- Joins a robot's elbow drive to the forearm's turning drive, whose axis crosses the elbow's at right angles.
- Datum: elbow drive's output face z = 0, its axis z; x along the forearm.
- Elbow output: Ø82, pilot Ø30, eight M8 × 20 on Ø62 from 22.5°, 6 mm dowel at x −31. The screws clamp 8 mm.
- Forearm output: face x = 83, centre z −65, Ø65, pilot Ø26, eight M5 × 12 on Ø46 from 22.5°, 3 mm dowel at z −42. The screws clamp 5 mm.
- Elbow drive's body: Ø120 below z −10, with a fixed Ø128 ring from z −56 to −74, and the motor's fixed Ø128 cover from there to z −141. The yoke swings 135° round all three.
- A cable plug, 15 × 7 mm, passes from the outer side inward near x 58.
- A cover is held by two M3 screws at x 50, y ±20.
- Worst load: 200 N m, bending the yoke out of the elbow's plane.
- 100 a year.

Two faces at right angles must stay true under 200 N m, so this is one angle milled from a block of 7075, with no joint between the faces.

The cheek on the elbow is 14 mm thick. Beyond the drive's flange it is weakest where the plug slot and the cover's two M3 holes leave about 61 mm of width: 200,000 / (61 × 14² / 6) = 100 MPa, about a fifth of the yield. A 10 mm radius fills the inside corner, where the load turns into the plate, and suits a 20 mm ball cutter.

The plate starts at x 67, which leaves 3 mm to the 64 mm radius of the fixed ring and the motor's cover, and is 16 mm thick. The M5 heads sink 11 mm into it from inside, so they clamp 5 mm and stay clear of ring and cover. The M8 heads sink 6 mm into the cheek. The cover's two M3 threads go straight through the cheek.

The part in FreeCAD (millimetres):

```python
"""Elbow yoke."""

import math

import FreeCAD as App
import Part
from FreeCAD import Vector

CLEAR = {5: 5.5, 8: 9}
COUNTERBORE = {5: 10, 8: 14}


class Module:
    """gear: the reducer's length; out: the output flange; grip: what its screws clamp."""

    def __init__(self, gear, out, out_pcd, out_bolt, grip, pilot, dowel):
        self.seat = gear + FLANGE  # the face that the link carries
        self.out = out
        self.out_pcd = out_pcd
        self.out_bolt = out_bolt
        self.grip = grip
        self.pilot = pilot
        self.dowel = dowel


FLANGE = 6
SMALL = Module(gear=37, out=65, out_pcd=46, out_bolt=5, grip=5, pilot=26, dowel=3)
LARGE = Module(gear=50, out=82, out_pcd=62, out_bolt=8, grip=8, pilot=30, dowel=6)
BOLT_START = 22.5  # eight screws to an output flange; the dowel stands at 180 degrees
PLUG_SLOT = 17, 8.4  # passes a bus plug of 15 x 7
RING = 18
COVE = 10  # of a 20 mm ball mill

CHEEK = 14  # the cheek's thickness
NEAR, FAR = 67, 83  # the plate's two faces
CENTRE = RING / 2 + LARGE.seat  # the plate's centre behind the cheek
RADIUS = 47  # the plate's radius
ROOT = 36  # half width at the corner

ELBOW_COVER_SCREWS = [(50, -20), (50, 20)]


def polar(r, angle):
    return r * math.cos(math.radians(angle)), r * math.sin(math.radians(angle))


def ring_of(pcd, count, start=0.0):
    return [polar(pcd / 2, start + 360 * k / count) for k in range(count)]


def hole(d, a, b, at=(0, 0)):
    """A round cutter from a up to b."""
    return Part.makeCylinder(d / 2, b - a, Vector(at[0], at[1], a))


def seat(d, depth, lead=0.5):
    """A bore from its mouth at 0, with a lead-in chamfer."""
    return [Part.makeCone(d / 2 + lead, d / 2, lead), hole(d, lead, depth)]


def output_face(m, thick):
    """Cutters where a link lies on a module's output, z pointing into the link."""
    tools = seat(m.pilot, thick)
    for at in ring_of(m.out_pcd, 8, BOLT_START):
        tools.append(hole(CLEAR[m.out_bolt], 0, m.grip, at))
        tools.append(hole(COUNTERBORE[m.out_bolt], m.grip, thick, at))
    tools.append(hole(m.dowel, 0, thick, (-m.out_pcd / 2, 0)))
    return tools


def teardrop(r, reach, half, end, thick):
    """A plate round the origin at radius r that runs out to (reach, +-half), then straight to end."""
    lean = math.asin(r / math.hypot(reach, half)) - math.atan2(half, reach)
    x, y = r * math.sin(lean), r * math.cos(lean)
    arc = Part.Arc(Vector(x, y, 0), Vector(-r, 0, 0), Vector(x, -y, 0)).toShape()
    sides = Part.makePolygon([
        Vector(x, -y, 0),
        Vector(reach, -half, 0),
        Vector(end, -half, 0),
        Vector(end, half, 0),
        Vector(reach, half, 0),
        Vector(x, y, 0),
    ])
    return Part.Face(Part.Wire([arc] + sides.Edges)).extrude(Vector(0, 0, thick))


def yoke_body(r):
    """A cheek of radius r on one axis and a plate on the next, square to each other."""
    toe = NEAR - COVE
    cheek = teardrop(r, toe, ROOT, FAR, CHEEK)
    plate = teardrop(RADIUS, CENTRE, ROOT, CENTRE + CHEEK, FAR - toe)
    plate.Placement = App.Placement(Vector(toe, 0, -CENTRE), App.Rotation(Vector(1, 0, 1), 180))

    # the room behind the cheek, with the cove in its corner
    y = -RADIUS - 1
    bottom = -CENTRE - RADIUS - 1
    bend = COVE * math.sqrt(0.5)
    arc = Part.Arc(
        Vector(toe, y, 0),
        Vector(toe + bend, y, -COVE + bend),
        Vector(NEAR, y, -COVE),
    ).toShape()
    sides = Part.makePolygon([
        Vector(NEAR, y, -COVE),
        Vector(NEAR, y, bottom),
        Vector(toe - 1, y, bottom),
        Vector(toe - 1, y, 0),
        Vector(toe, y, 0),
    ])
    room = Part.Face(Part.Wire([arc] + sides.Edges)).extrude(Vector(0, -2 * y, 0))
    return cheek.fuse(plate.cut(room)).removeSplitter()


def plug_slot(x, a, b):
    """A slot along x that passes a bus plug."""
    length, width = PLUG_SLOT
    r = width / 2
    left, right = x - length / 2 + r, x + length / 2 - r
    wire = Part.Wire([
        Part.makeLine(Vector(left, -r, a), Vector(right, -r, a)),
        Part.Arc(Vector(right, -r, a), Vector(right + r, 0, a), Vector(right, r, a)).toShape(),
        Part.makeLine(Vector(right, r, a), Vector(left, r, a)),
        Part.Arc(Vector(left, r, a), Vector(left - r, 0, a), Vector(left, -r, a)).toShape(),
    ])
    return Part.Face(wire).extrude(Vector(0, 0, b - a))


def make_elbow_yoke():
    # the yoke's plate, z pointing into the yoke from outside; +x points away from the cheek
    yoke_plate = App.Placement(Vector(FAR, 0, -CENTRE), App.Rotation(Vector(1, 0, -1), 180))

    tools = output_face(LARGE, CHEEK)
    tools += [t.transformed(yoke_plate.toMatrix()) for t in output_face(SMALL, FAR - NEAR)]
    tools.append(plug_slot(NEAR - 1 - PLUG_SLOT[0] / 2, -COVE, CHEEK))
    tools += [hole(3, 0, CHEEK, at) for at in ELBOW_COVER_SCREWS]
    return yoke_body(LARGE.out / 2).cut(tools).removeSplitter()


result = make_elbow_yoke()
Part.show(result)
```
